Two of these close round the joint between a drone's leg and its skid, one from each side.

- Skid: 16 mm tube, running straight through, with a 3.2 mm cross hole at the joint, square to both tubes.
- Leg: 18 mm tube, square to the skid. Its end stands on the skid, 8 mm from the skid's axis. It must not be drilled.
- A hard landing pushes up with 850 N at 20 degrees to the leg, so about 290 N acts across the joint.
- Room: 60 mm along the skid either side of the leg, and 15 mm below the skid's axis.
- It comes apart with hand tools when a leg is changed.
- Mud, sun, chemicals.
- 9,600 a year; one shape for both sides if possible.

The leg stands on the skid, so most of the landing force passes from tube to tube. The tee only has to hold them together and take the 290 N across. That allows a moulding in PA6-GF30, which the number justifies and which doesn't corrode.

The half is symmetrical about the leg's axis, so one cavity serves both sides. It lies on its split in the mould, and three core pins form the screw holes. Walls of 3 mm surround the tubes, outer faces have draft, and gussets brace leg and skid. It is 40 mm long and grips 25 mm of the leg.

Each half stops 0.5 mm short of the middle, so that the screws squeeze the tubes and not the plastic's faces. Two M3 screws sit beside the leg. A third passes through the skid's own hole and keeps it from sliding or turning.

CAD program (OpenSCAD, mm):

```openscad
// Tee half. Half a tee, lying on its split: the skid runs along x, the leg along +y.

$fn = 96;
eps = 0.01;

CLAMP_GAP = 1;      // between the halves of a split clamp
CLEAR_3 = 3.4;      // ISO 273 clearance hole
SKID_D = 16;
LEG_D = 18;
TEE_L = 40;
TEE_H = 33;
TEE_WALL = 3;
TEE_SCREW = [15, 14];
TEE_BOSS_D = 7.4;
TEE_BOSS_H = 4;
TEE_BOLT_H = 12;

TEE_SCREWS = [for (x = [-TEE_SCREW[0], TEE_SCREW[0]]) [x, TEE_SCREW[1]]];

skid_r = SKID_D / 2 + TEE_WALL;
leg_r = LEG_D / 2 + TEE_WALL;

// Plain holes that go down from each place.
module bores(places, d, depth) {
    for (p = places)
        translate([p[0], p[1], p[2] - depth])
            cylinder(d = d, h = depth + eps);
}

// A convex outline, drawn up with drafted sides.
module drafted(h, taper) {
    hull() {
        linear_extrude(eps) children();
        translate([0, 0, h - eps])
            linear_extrude(eps) offset(delta = -h * tan(taper)) children();
    }
}

module boss(h, taper = 2) {
    cylinder(r1 = TEE_BOSS_D / 2, r2 = TEE_BOSS_D / 2 - h * tan(taper), h = h);
}

module tee_bores() {
    rotate([0, 90, 0])
        cylinder(d = SKID_D, h = 4 * TEE_L, center = true);
    translate([0, SKID_D / 4, 0])
        rotate([-90, 0, 0])
            cylinder(d = LEG_D, h = 3 * TEE_H);
}

module tee_body() {
    rotate([0, 90, 0])
        cylinder(r = skid_r, h = TEE_L + 2, center = true);
    rotate([-90, 0, 0])
        cylinder(r = leg_r, h = TEE_H + 1);
    sphere(leg_r - 0.5);

    // gussets
    drafted(CLAMP_GAP / 2 + TEE_WALL - 0.5, 2)
        polygon([
            [-TEE_L / 2, 0],
            [TEE_L / 2, 0],
            [TEE_L / 2, TEE_SCREW[1] + 1],
            [leg_r - 1, TEE_H - 2],
            [1 - leg_r, TEE_H - 2],
            [-TEE_L / 2, TEE_SCREW[1] + 1]
        ]);

    for (p = TEE_SCREWS)
        translate(p) boss(TEE_BOSS_H);

    // seat of the bolt through the skid
    boss(TEE_BOLT_H);
}

difference() {
    intersection() {
        tee_body();
        // drafted ends
        drafted(2 * leg_r, 1.5)
            translate([-(TEE_L - 0.2) / 2, -TEE_H])
                square([TEE_L - 0.2, 2 * TEE_H]);
    }
    // split
    translate([-TEE_L, -2 * TEE_H, CLAMP_GAP / 2 - 10])
        cube([2 * TEE_L, 4 * TEE_H, 10]);
    tee_bores();
    bores([for (p = TEE_SCREWS) [p[0], p[1], TEE_BOSS_H]], CLEAR_3, TEE_BOSS_H);
    bores([[0, 0, TEE_BOLT_H]], CLEAR_3, TEE_BOLT_H);
}
```
